- A short bar inside the hand guard of a lifter's grip. The fingers find it by feel, so the thumb stays at its valve.
- The grip is a 25 mm square tube with a 2 mm wall; datum is its face toward the fingers.
- The guard is a 12 mm round bar that runs parallel to the grip, its centre line 48 mm from that face.
- The rung stands square on the face and should close the gap to the guard without pressing on it.
- Leave at least 14 mm for a finger between the rung and the guard's upper leg: their centre lines are only 26 mm apart on one grip.
- Load: 150 N from the fingers, along the grip, at half length.
- Used in oil mist. 240 a year.

Plain 8 mm round bar in S235 is thick enough to find by feel. Beside the 12 mm guard leg it leaves 26 − 4 − 6 = 16 mm for a finger.

The gap from grip to guard is 42 mm. I saw the bar to 41.5 mm, so it stops 0.5 mm short and never pushes the guard outward.

One end is tapped M5, 12 mm deep, for a screw from inside the grip tube. Nothing then stands out on the finger side, and the rung can be replaced. The other end is free, so the rung is a cantilever: 150 N × 21 mm = 3.2 N m. At the tapped root the section modulus is about 43 mm³, which gives 74 MPa.

Tumbling takes off the saw burrs before the black powder coat.

CAD program (FreeCAD, mm):

```python
"""Finger rung."""

import FreeCAD as App
import Part
from FreeCAD import Vector

LOOP_D = 12
LOOP_OUT = 48
RUNG_D = 8
RUNG_L = LOOP_OUT - LOOP_D / 2 - 0.5

TAP = 5
PITCH = 0.8
TAP_DEPTH = 12
DRILL_D = TAP - PITCH
DEPTH = 16  # to the drill's tip


def cutter():
    tip = DEPTH - 0.3 * DRILL_D
    rows = [
        (0, 0),
        (TAP, 0),
        (TAP, TAP_DEPTH),
        (DRILL_D, TAP_DEPTH),
        (DRILL_D, tip),
        (0.01, DEPTH),
        (0, DEPTH),
        (0, 0),
    ]
    profile = Part.makePolygon([Vector(d / 2, 0, z) for d, z in rows])
    return Part.Face(profile).revolve(Vector(0, 0, 0), Vector(0, 0, 1), 360)


piece = Part.makeCylinder(RUNG_D / 2, RUNG_L)
result = piece.cut(cutter())
Part.show(result)
```
